Top half of the body of a small ducted camera quadcopter, used outdoors. Millimetres; x to the left, nose toward −y, z from the floor.
- Meets the lower frame at z 26.5: four rings 81 across, bores 67.4, centred at (±52, ±38), with a body 36 wide between.
- The frame has seats at z 22.6 for 1.4 x 5 screws from below: three per ring at radius 36.7 (front left: 42, −49 and −120 degrees from +x; others mirrored), and at (±19, −54), (±24.3, ±10), (±16.2, −57.6). Its bosses end at z 23.7.
- Rotors draw air in from above.
- A camera 22 wide tilts about y −51.5, z 32.6, on 5.4 journals in posts 7.7 wide at x ±12. Outside the left post, at x 13 to 14.3, its gear, 17 across, meshes with a servo's wheel, 20 across, centred at y −34, z 31.4.
- Icon film 20 x 23 x 0.8, centred at y −25.3, over six lamps at x ±4.4, 6 apart.
- Button 7.4 across at y −2.3; its 9.4 flange rests at z 46, with a key 1.6 wide reaching 5.9 toward −y.
- Lamp board: top at z 41, holes (±8.7, −4), (0, −28.3). It passes on a 50 N press.
- 50,000 a year.

A hull with this many bosses and openings, 50,000 times a year, is a moulding: ABS, 1.1 mm walls, parted on the seam. Two slides form a shallow recess in each flank.

The ring caps rise only 3.2 mm above the seam. Their inner edge flares from 33.7 to about 37.3 mm radius, so that air turns into the duct without a sharp lip.

Screw bosses reach 2.8 mm below the seam to meet the frame's, which leaves 3.9 mm of each screw in plastic. A gap of 22.8 mm between two cheeks takes the camera, and slots in the cheeks close over the frame's posts and trap the journals.

The film lies in a flat pocket with six 4.4 mm lamp windows. The ledge over the button's flange is at z 46.3, so the shell never presses the switch.

Three bosses hang from the roof for the lamp board. The two beside the button take about 27 N each. Of the 4.2 mm of screw in each, the last 1.1 mm is its point, so the load lies on π × 1.4 × 3.1 = 13.6 mm² of thread: 2.0 MPa.

The model, in CadQuery:

```python
"""Upper shell."""

import math
import cadquery as cq

WALL = 1.1  # of all shells
DRAFT, SHUT_DRAFT = 1, 3  # the second where the mould's halves meet in an opening
SIDES = (1, -1)
SEAM_Z = 26.5  # between lower frame and upper shell
CROWN_Z = 29.7
ROTOR_X, ROTOR_Y = 52, 38
CORNERS = ((1, -1), (-1, -1), (-1, 1), (1, 1))  # front left, front right, rear right, rear left
RING_R, BORE_R, WAIST_R = 40.5, 33.6, 3
CAP_EDGE_R = 2.8
RING_SCREW_R, RING_SCREW_ANGLES = 36.7, (42, -49, -120)
BODY_HW, FLANK_LEAN = 18, 8
RIDGE = ((13, -63.6, SEAM_Z), (13, -63.4, 34), (13, -63, 43), (13, -60.5, 47.3), (13, -52, 48.3), (13, -35, 49.4), (12.9, -12, 48.9), (12.2, 15, 45.3), (11.3, 40, 40.3), (11, 52.5, 37.6), (11, 56.5, 34.8), (11, 57, 30), (11, 57.2, SEAM_Z))
SHOULDER = ((-59.6, SEAM_Z), (-59.4, 33), (-59, 40.5), (-57, 44), (-50, 45), (-35, 46.3), (-12, 46.5), (15, 42.8), (37, 38.2), (47, 35.6), (49.8, 32.8), (50.3, 29.5), (50.5, SEAM_Z))
CROWN_RISE, TAIL_BULGE = 0.7, 2
BLEND = ((0, 39, 29.3, 38), (7, 33.6, 28.7, 37.7), (14, 26, 28, 36.2), (21, 20.8, 27.7, 33.6), (28, 18.2, 27.5, 29.4))  # web into flank: y, toe x, toe z, head z
BLISTER_Y, BLISTER = -54, ((SEAM_Z, 17, 3, 4.4), (33, 16.4, 2.9, 4), (37, 16, 2, 2.7), (38.6, 15.8, 0.6, 0.9))  # z, x, half depth, half length
RECESS_DEPTH = 0.9
RECESS_TOP = ((-31, 45.3), (-10, 45.1), (15, 41.9), (42, 36))
RECESS_LOW = ((41, 31.8), (16, 36.3), (-3, 38.3), (-20, 38.6))
RECESS_NOSE = (-25, 44)
RECESS_RIB = ((-16, 40.4), (8, 39.2), (33, 35.2))
RECESS_BAR_Y = 37.3
NOTCH_HW, NOTCH_Y, NOTCH_R = 11.4, -40.4, 2
ROOF_SEAM_Y, ROOF_SEAM_W, ROOF_SEAM_DEPTH = -11.8, 0.5, 0.2
PANEL = (20, 23)
PANEL_R = 2.5
PANEL_Y = -25.3
PANEL_Z = 48.5
LAMP_X, LAMP_PITCH, LAMP_WINDOW = 4.4, 6, 4.4
BUTTON_D = 7.4
BUTTON_Y = -2.3
BUTTON_STOP_Z = 46
BUTTON_FLANGE_D = 9.4
BUTTON_FLOAT = 0.3  # over its flange, so that the shell never presses the switch
BUTTON_KEY_W, BUTTON_COLLAR_D = 1.6, 11.8  # the button's key sits in the collar's notch, and keeps its sloping top in line with the roof
SCREW_L = 5
PILOT_D = 1.1
BOSS_D = 3.2
SHELL_SEAT_Z, SHELL_BOSS_Z = 22.6, 23.7
NOSE_SCREW, WEB_SCREW = (19, -54), (24.3, 10)
CHEEK_SCREW, CHEEK_BOSS_D = (16.2, -57.6), 2.8
TILT_Y = -51.5
TILT_Z = 32.6
JOURNAL_D = 5.4
JOURNAL_PLAY = 0.2
POST_W = JOURNAL_D + 2.4
GEAR_X = 12.95
PANEL_BOARD_Z = 40.2
THIN_BOARD_T = 0.8
PANEL_HOLES = ((8.7, -4), (-8.7, -4), (0, -28.3))


def slope(degrees):
    return math.tan(math.radians(degrees))


def polar(r, angle):
    return r * math.cos(math.radians(angle)), r * math.sin(math.radians(angle))


def on_ring(corner, r, angle, across=0):
    """A place in plan at one of the four rings."""
    (x, y), (u, v) = polar(r, angle), polar(across, angle + 90)
    return corner[0] * (ROTOR_X + x + u), corner[1] * (ROTOR_Y - y - v)


def flank_x(z, inset=0):
    return BODY_HW - inset - (z - SEAM_Z) * slope(FLANK_LEAN)


def posts(places, root, tip, d, draft=0.5):
    """Bosses or cored holes along z, d across at the tip and drafted toward the root."""
    radii = (d / 2 + abs(tip - root) * slope(draft), d / 2)
    low, high = radii if tip > root else radii[::-1]
    return cq.Workplane().newObject(
        [cq.Solid.makeCone(low, high, abs(tip - root), cq.Vector(x, y, min(root, tip))) for x, y in places]
    )


def holes(places, z0, z1, d):
    return cq.Workplane("XY", origin=(0, 0, z0)).pushPoints(places).circle(d / 2).extrude(z1 - z0)


def block(xs, ys, zs):
    return (
        cq.Workplane()
        .box(abs(xs[1] - xs[0]), abs(ys[1] - ys[0]), abs(zs[1] - zs[0]))
        .translate((sum(xs) / 2, sum(ys) / 2, sum(zs) / 2))
    )


def rib(at, size, root, tip, draft=DRAFT, draft_y=None):
    """A rib or cored slot along z, of that size at its tip."""
    grown = [side + 2 * abs(tip - root) * slope(angle) for side, angle in zip(size, (draft, draft_y or draft))]
    return (
        cq.Workplane("XY", origin=(*at, root))
        .rect(*grown)
        .workplane(offset=tip - root)
        .rect(*size)
        .loft(ruled=True)
    )


RING_SCREWS = [on_ring(c, RING_SCREW_R, a) for c in CORNERS for a in RING_SCREW_ANGLES] + [(s * NOSE_SCREW[0], NOSE_SCREW[1]) for s in SIDES]
WEB_SCREWS = [(sx * WEB_SCREW[0], sy * WEB_SCREW[1]) for sx, sy in CORNERS]
CHEEK_SCREWS = [(s * CHEEK_SCREW[0], CHEEK_SCREW[1]) for s in SIDES]
LAMPS = [(s * LAMP_X, PANEL_Y + k * LAMP_PITCH) for s in SIDES for k in (-1, 0, 1)]


def ring_pair(inset, z):
    """Plan of the two left rings with the web between them."""
    r, waist_x = RING_R - inset, ROTOR_X + math.sqrt((RING_R + WAIST_R) ** 2 - ROTOR_Y ** 2)
    share = r / (RING_R + WAIST_R)
    touch = (ROTOR_X + (waist_x - ROTOR_X) * share, ROTOR_Y * (1 - share))
    return (
        cq.Workplane("XY", origin=(0, 0, z))
        .moveTo(ROTOR_X - r, -ROTOR_Y)
        .lineTo(ROTOR_X - r, ROTOR_Y)
        .threePointArc((ROTOR_X, ROTOR_Y + r), touch)
        .threePointArc((waist_x - WAIST_R - inset, 0), (touch[0], -touch[1]))
        .threePointArc((ROTOR_X, -ROTOR_Y - r), (ROTOR_X - r, -ROTOR_Y))
        .close()
    )


def bell_mouth(inset):
    """The air way through a ring's cap."""
    r, top = BORE_R + 0.1, CROWN_Z + 0.05
    return (
        cq.Workplane("XZ")
        .moveTo(0, SEAM_Z)
        .lineTo(r + inset, SEAM_Z)
        .bezier(
            [(r + 0.3 + inset, SEAM_Z + 1.4 - 0.5 * inset), (r + 2.2 + 0.4 * inset, top - 0.25 - inset), (r + 3.9, top - inset)],
            includeCurrent=True,
        )
        .lineTo(r + 3.9, top + 1)
        .lineTo(0, top + 1)
        .close()
        .revolve(360, (0, 0, 0), (0, 1, 0))
        .rotate((0, 0, 0), (0, 0, 1), -90)
    )


def rail(points):
    """A cubic B-spline with these poles and even knots, drawn through its knots."""
    p = [cq.Vector(*point) for point in points]
    knots = [
        p[0],
        (p[1] * 3 + p[2] * 7 + p[3] * 2) * (1 / 12),
        *((a + b * 4 + c) * (1 / 6) for a, b, c in zip(p[2:-4], p[3:-3], p[4:-2])),
        (p[-4] * 2 + p[-3] * 7 + p[-2] * 3) * (1 / 12),
        p[-1],
    ]
    return cq.Edge.makeSpline(
        knots,
        tangents=[(p[1] - p[0]) * 3, (p[-1] - p[-2]) * 3],
        parameters=[float(k) for k in range(len(knots))],
        scale=False,
    )


def drawn_in(points, inset):
    """A side profile (y, z) moved inward."""
    out = []
    for k, (y, z) in enumerate(points):
        (y0, z0), (y1, z1) = points[max(k - 1, 0)], points[min(k + 1, len(points) - 1)]
        ahead, behind = cq.Vector(y1 - y, z1 - z), cq.Vector(y - y0, z - z0)
        way = (ahead.normalized() + behind.normalized()) * 0.5 if 0 < k < len(points) - 1 else cq.Vector(0, math.copysign(1, z1 - z0))
        out.append((y + inset * way.y / way.Length ** 2, z - inset * way.x / way.Length ** 2))
    return out


def spine(inset):
    """The body above the seam: crowned top, a chamfer from nose to tail, leaning flanks."""
    top = drawn_in([p[1:] for p in RIDGE], inset)
    ridge = [(p[0] - 0.45 * inset, y, z) for p, (y, z) in zip(RIDGE, top)]
    shoulder = [(flank_x(z, inset), y, z) for y, z in drawn_in(SHOULDER, 0.5 * inset)]
    crown = [(0, y + TAIL_BULGE * (y > 45), z + CROWN_RISE * (z > 35)) for y, z in top]
    (left_ridge, right_ridge), (left, right) = ([rail([(s * x, y, z) for x, y, z in line]) for s in SIDES] for line in (ridge, shoulder))
    roof = cq.Solid.makeLoft([cq.Wire.assembleEdges([e]) for e in (left_ridge, rail(crown), right_ridge)]).Faces()[0]
    faces = [
        roof,
        cq.Face.makeRuledSurface(left_ridge, left),
        cq.Face.makeRuledSurface(right_ridge, right),
        *(cq.Face.makeFromWires(cq.Wire.assembleEdges([e, cq.Edge.makeLine(e.endPoint(), e.startPoint())])) for e in (left, right)),
    ]
    rim = [e for f in faces for e in f.Edges() if e.Center().z < SEAM_Z + 0.01]
    faces.append(cq.Face.makeFromWires(cq.Wire.assembleEdges(rim)))
    return cq.Workplane(obj=cq.Solid.makeSolid(cq.Shell.makeShell(faces)).fix())


def web_blend(inset):
    """The left web rises into the flank."""
    sections = []
    for y, toe_x, toe_z, head_z in [(-r[0], *r[1:]) for r in BLEND[:0:-1]] + list(BLEND):
        toe = cq.Vector(toe_x - 0.6 * inset, y, toe_z - 0.9 * inset)
        head = cq.Vector(flank_x(head_z, inset) - 0.3, y, head_z)
        knee = cq.Vector(BODY_HW - 0.8 * inset + 0.1 * (toe_x - BODY_HW) - 0.2, y, toe_z + 0.13 * (head_z - toe_z) - 0.8 * inset)
        low = SEAM_Z + 0.1 - inset
        back = [head, cq.Vector(NOTCH_HW + 2.5, y, head_z), cq.Vector(NOTCH_HW + 2.5, y, low), cq.Vector(toe.x, y, low), toe]
        sections.append(cq.Wire.assembleEdges([cq.Edge.makeBezier([toe, knee, head]), *(cq.Edge.makeLine(a, b) for a, b in zip(back, back[1:]))]))
    return cq.Workplane(obj=cq.Solid.makeLoft(sections))


def notch(inset, far_z):
    """The gap between the cheeks; it opens away from the seam."""
    plans = []
    for z in (SEAM_Z, far_z):
        grow = inset + abs(z - SEAM_Z) * slope(0.6)
        plan = cq.Sketch().rect(2 * (NOTCH_HW + grow), 40).vertices().fillet(NOTCH_R + grow).reset()
        plans.append(plan.moved(cq.Location(cq.Vector(0, NOTCH_Y + grow - 20, z))))
    return cq.Workplane().placeSketch(*plans).loft(ruled=True)


def blister():
    return cq.Workplane(obj=cq.Solid.makeLoft(
        [cq.Wire.makeEllipse(b, a, cq.Vector(x, BLISTER_Y, z), cq.Vector(0, 0, 1), cq.Vector(0, 1, 0)) for z, x, a, b in BLISTER]
    ))


def both_sides(shape):
    return shape.mirror("YZ", union=True)


def upper_form(inset):
    caps = (
        ring_pair(inset, SEAM_Z)
        .extrude(CROWN_Z - inset - SEAM_Z)
        .faces(">Z")
        .edges()
        .fillet(CAP_EDGE_R - inset)
    )
    for s in SIDES:
        caps = caps.cut(bell_mouth(inset).translate((ROTOR_X, s * ROTOR_Y, 0)))
    caps = caps.union(web_blend(inset))
    form = spine(inset).union(both_sides(caps))
    if not inset:
        form = form.union(both_sides(blister()))
    return form.cut(notch(inset, 52))


def on_flank(curves, depth, reach):
    """A patch on the left flank, from that depth outward; curves are runs of (y, z) that follow each other round it."""
    runs = [[cq.Vector(flank_x(z, depth), y, z) for y, z in run] for run in curves]
    edges = [cq.Edge.makeSpline(run) for run in runs if len(run) > 1] + [cq.Edge.makeLine(a[-1], b[0]) for a, b in zip(runs, runs[1:] + runs[:1])]
    face = cq.Face.makeFromWires(cq.Wire.assembleEdges(edges))
    return cq.Workplane(obj=cq.Solid.extrudeLinear(face, cq.Vector(reach, 0, 0)))


def flank_recess():
    return (
        on_flank((RECESS_TOP, RECESS_LOW, (RECESS_NOSE,)), RECESS_DEPTH, 4)
        .cut(on_flank(([(y, z + 0.45) for y, z in RECESS_RIB], [(y, z - 0.45) for y, z in RECESS_RIB[::-1]]), 2, 1.7))
        .cut(on_flank([((RECESS_BAR_Y + dy, z),) for dy, z in ((-0.5, 30), (-0.5, 40), (0.5, 40), (0.5, 30))], 2, 1.7))
    )


def journal_seat():
    return (
        cq.Workplane("YZ", origin=(0, TILT_Y, TILT_Z))
        .circle((JOURNAL_D + JOURNAL_PLAY) / 2)
        .extrude(GEAR_X, both=True)
    )


def post_slots():
    """Slots in the cheeks that close on the frame's bearing posts."""
    return rib((0, TILT_Y), (2 * GEAR_X, POST_W + 0.15), SEAM_Z, TILT_Z, draft_y=SHUT_DRAFT).union(journal_seat())


def button_lug(play, z0, z1, y=0):
    return block((-BUTTON_KEY_W / 2 - play, BUTTON_KEY_W / 2 + play), (y - BUTTON_COLLAR_D / 2 - 2 * play, y - BUTTON_D / 2), (z0, z1))


def make_upper_shell():
    backing = ([(RECESS_TOP[0][0] - 1, 52)], [(RECESS_TOP[-1][0] + 1, 52)], [(y + 2 * (y > 30) - (y < -10), z - 1) for y, z in RECESS_LOW], [(RECESS_NOSE[0] - 0.6, RECESS_NOSE[1] - 0.8)], [(RECESS_TOP[0][0] - 1, RECESS_NOSE[1] + 0.2)])
    room = (
        upper_form(WALL)
        .cut(both_sides(on_flank(backing, RECESS_DEPTH + 1, 4)))
        .cut(rib((0, PANEL_Y), (PANEL[0] + 2, PANEL[1] + 2), 51, PANEL_Z - WALL))
        .cut(posts([(0, BUTTON_Y)], 51, BUTTON_STOP_Z - 1, BUTTON_COLLAR_D))
        .cut(posts(PANEL_HOLES, 51, PANEL_BOARD_Z + THIN_BOARD_T, BOSS_D, 0.7))
        .cut(posts(RING_SCREWS + WEB_SCREWS, CROWN_Z + 4, SEAM_Z, BOSS_D - 0.1, 0.7))
        .cut(posts(CHEEK_SCREWS, 48, SEAM_Z, CHEEK_BOSS_D + 0.1, 0.55))
    )
    # across the roof, behind the icon panel
    seam = block(
        (-BODY_HW, BODY_HW), (ROOF_SEAM_Y - ROOF_SEAM_W / 2, ROOF_SEAM_Y + ROOF_SEAM_W / 2), (PANEL_Z - 0.7, 51)
    ).cut(spine(ROOF_SEAM_DEPTH))
    shell = (
        upper_form(0)
        .cut(room)
        .union(posts(RING_SCREWS + WEB_SCREWS, SEAM_Z, SHELL_BOSS_Z, BOSS_D - 0.3, 0.7))
        .union(posts(CHEEK_SCREWS, SEAM_Z, SHELL_BOSS_Z, CHEEK_BOSS_D, 0.7))
    )
    for places, mouth, end in ((RING_SCREWS + CHEEK_SCREWS, SHELL_BOSS_Z, SHELL_SEAT_Z + SCREW_L + 0.6), (WEB_SCREWS, SHELL_BOSS_Z, CROWN_Z - 0.9), (PANEL_HOLES, PANEL_BOARD_Z + THIN_BOARD_T, PANEL_Z - WALL)):
        shell = shell.cut(posts(places, mouth, end, PILOT_D - 0.1, 0.7))
    panel = cq.Sketch().rect(PANEL[0] + 0.4, PANEL[1] + 0.4).vertices().fillet(PANEL_R + 0.2).reset()
    return (
        shell.cut(both_sides(flank_recess()))
        .cut(cq.Workplane("XY", origin=(0, PANEL_Y, PANEL_Z)).placeSketch(panel).extrude(3, taper=-3))
        .cut(holes(LAMPS, PANEL_Z - 2, PANEL_Z, LAMP_WINDOW))
        .cut(holes([(0, BUTTON_Y)], BUTTON_STOP_Z, 51, BUTTON_D + 0.4))
        .cut(posts([(0, BUTTON_Y)], BUTTON_STOP_Z - 1, BUTTON_STOP_Z + BUTTON_FLOAT, BUTTON_FLANGE_D + 0.5))
        .cut(button_lug(0.12, BUTTON_STOP_Z - 1, BUTTON_STOP_Z + BUTTON_FLOAT, BUTTON_Y))
        .cut(post_slots())
        .cut(seam)
    )


result = make_upper_shell()
```
